Three pairs of flat links move a riding simulator, one link of each pair on either side. The shoulders that their bearings' inner rings rest on are 376 mm apart, and each bearing sits 2 mm outboard of its link's inner face. A distance piece must hold the two inner faces of a pair 372 mm apart, so that the bearings feel no side thrust; it carries no drive load. Each link offers a 9 mm hole for an M8 screw and is 12 mm thick. On one pair a cable loom is held at mid-length by an M5 screw. The yearly need is 120.

Only the length matters for the bearings, so I choose a shape in which length is the one dimension to hold: a 25 mm round bar in free-cutting steel, faced at both ends to 372 mm.

Each end is tapped M8, 22 mm deep. A 25 mm screw through the 12 mm link reaches 13 mm into it and pulls the link flat on the end face. Round the link's 9 mm hole that leaves a seat 7.5 mm wide, enough to keep the link square. A 0.5 mm chamfer takes the burr off the rim.

An M5 hole, 14 mm deep, is drilled into the side at mid-length for the loom. Only one pair needs it, but putting it in all three avoids a second part number. Zinc plating protects the bar.

The part in build123d (millimetres):

```python
"""Narrow tie."""

from build123d import *

UP = (0, 0, 1)
DOWN = (0, 0, -1)
FORE = (1, 0, 0)
HANGING = (Align.CENTER, Align.CENTER, Align.MAX)
LEAD_IN = 0.5
CRANK_Y = 164
CRANK_THICK = 20
BEARING = (20, 42, 12)
AXLE, COLLAR = 25, 4
LINK_LIP = 2
BEARING_Y = CRANK_Y + CRANK_THICK + COLLAR  # all links run in one plane on each side


def on(origin, z=UP, x=None):
    """The place at origin whose z and x point the given ways."""
    return Plane(origin=origin, z_dir=z, x_dir=x).location


def drill(d, depth, face, *points):
    """Holes in the open part, from points on a face that looks the given way."""
    with Locations(*[on(point, face) for point in points]):
        Cylinder(d / 2, depth, align=HANGING, mode=Mode.SUBTRACT)


def turned(*profile):
    """A round piece from its half outline of (radius, z)."""
    with BuildPart() as piece:
        with BuildSketch(Plane.XZ):
            Polygon(*profile, align=None)
        revolve(axis=Axis.Z)
    return piece.part


JOURNAL = BEARING[0] / 2
END_THREAD = 22
shoulder = BEARING_Y - LINK_LIP
journal = 0
loom = True

r, end = AXLE / 2, shoulder + journal
half = [(r, shoulder), (JOURNAL, shoulder), (JOURNAL, end - LEAD_IN), (JOURNAL - LEAD_IN, end)] if journal else [(r, end - LEAD_IN), (r - LEAD_IN, end)]
with BuildPart() as bar:
    add(turned((0, -end), *[(x, -z) for x, z in half[::-1]], *half, (0, end)))
    drill(8, END_THREAD, UP, (0, 0, end))
    drill(8, END_THREAD, DOWN, (0, 0, -end))
    if loom:
        drill(5, 14, FORE, (r, 0, 0))

result = bar.part
```
